Each finger of a robot gripper hangs on two parallel links. This is the undriven one, which keeps the finger upright.

- Pivots 55 mm apart.
- Frame end: turns in two bushes of 6 mm bore, one on each side, whose flanges are 18.2 mm apart.
- A tooth sector, 8 mm wide, swings through the middle of this end. It crosses the pivot's axis and reaches 9 mm past it.
- Finger end: a Ø5 pin through a finger 8 mm wide, which reaches 17 mm back from the pin.
- The driving link, 12 mm wide at its ends, comes as near as 12.8 mm, centre line to centre line.
- Gripping pulls the link with up to 170 N.
- Indoors, with light dust.
- Two per gripper, 1,600 a year.

The sector crosses the frame pivot's axis, so no pin can run through from side to side. The link is therefore forked there, with a 6 mm hole in each cheek for a short stub pin, and the sector swings between the two.

The finger end is forked too. Both slots are 8.2 mm wide, which gives the 8 mm parts 0.1 mm on each side. The first ends 14 mm from the frame pivot and the second begins 18 mm before the finger's, both clear of what moves in them. The 23 mm between them stays solid and holds the cheeks parallel.

The load is a plain pull, so the bar is straight and only 9 mm wide, with Ø11 eyes. At the 6 mm holes each cheek keeps 5 × 4.9 mm, 49 mm² in all, and 170 N gives 3.5 N/mm².

It is milled from 6061-T6, 18 mm thick to fit between the bushes, and anodised.

The part in FreeCAD (millimetres):

```python
"""Inner link."""

import math

import FreeCAD as App
import Part
from FreeCAD import Vector

LINK_LENGTH = 55
LINK_WIDTH = 18
FORK = 8.2
INNER_BAR = 9
INNER_FORKS = (14, 37)
EYE = 5.5
PIVOT_D = 6
FINGER_PIN = 5
NECK_R = 6


def inner_link_outline():
    # neck fillet, tangent to the eye and to the side of the bar
    y = INNER_BAR / 2 + NECK_R
    center = Vector(math.sqrt((EYE + NECK_R) ** 2 - y ** 2), y, 0)
    on_eye = center * (EYE / (EYE + NECK_R))
    on_bar = Vector(center.x, INNER_BAR / 2, 0)
    middle = center + (on_eye + on_bar - center * 2).normalize() * NECK_R

    def left(p, side):
        return Vector(p.x, side * p.y, 0)

    def right(p, side):
        return Vector(LINK_LENGTH - p.x, side * p.y, 0)

    curves = [
        Part.Arc(left(on_eye, 1), Vector(-EYE, 0, 0), left(on_eye, -1)),
        Part.Arc(left(on_eye, -1), left(middle, -1), left(on_bar, -1)),
        Part.LineSegment(left(on_bar, -1), right(on_bar, -1)),
        Part.Arc(right(on_bar, -1), right(middle, -1), right(on_eye, -1)),
        Part.Arc(right(on_eye, -1), Vector(LINK_LENGTH + EYE, 0, 0), right(on_eye, 1)),
        Part.Arc(right(on_eye, 1), right(middle, 1), right(on_bar, 1)),
        Part.LineSegment(right(on_bar, 1), left(on_bar, 1)),
        Part.Arc(left(on_bar, 1), left(middle, 1), left(on_eye, 1)),
    ]
    return Part.Face(Part.Wire([c.toShape() for c in curves]))


shape = inner_link_outline()
forks = INNER_FORKS

link = shape.translated(Vector(0, 0, -LINK_WIDTH / 2)).extrude(Vector(0, 0, LINK_WIDTH))
for x in (forks[0] - 40, forks[1]):
    link = link.cut(Part.makeBox(40, 60, FORK, Vector(x, -30, -FORK / 2)))
for x, d in ((0, PIVOT_D), (LINK_LENGTH, FINGER_PIN)):
    link = link.cut(Part.makeCylinder(d / 2, LINK_WIDTH + 2, Vector(x, 0, -LINK_WIDTH / 2 - 1)))

result = link.removeSplitter()
Part.show(result)
```
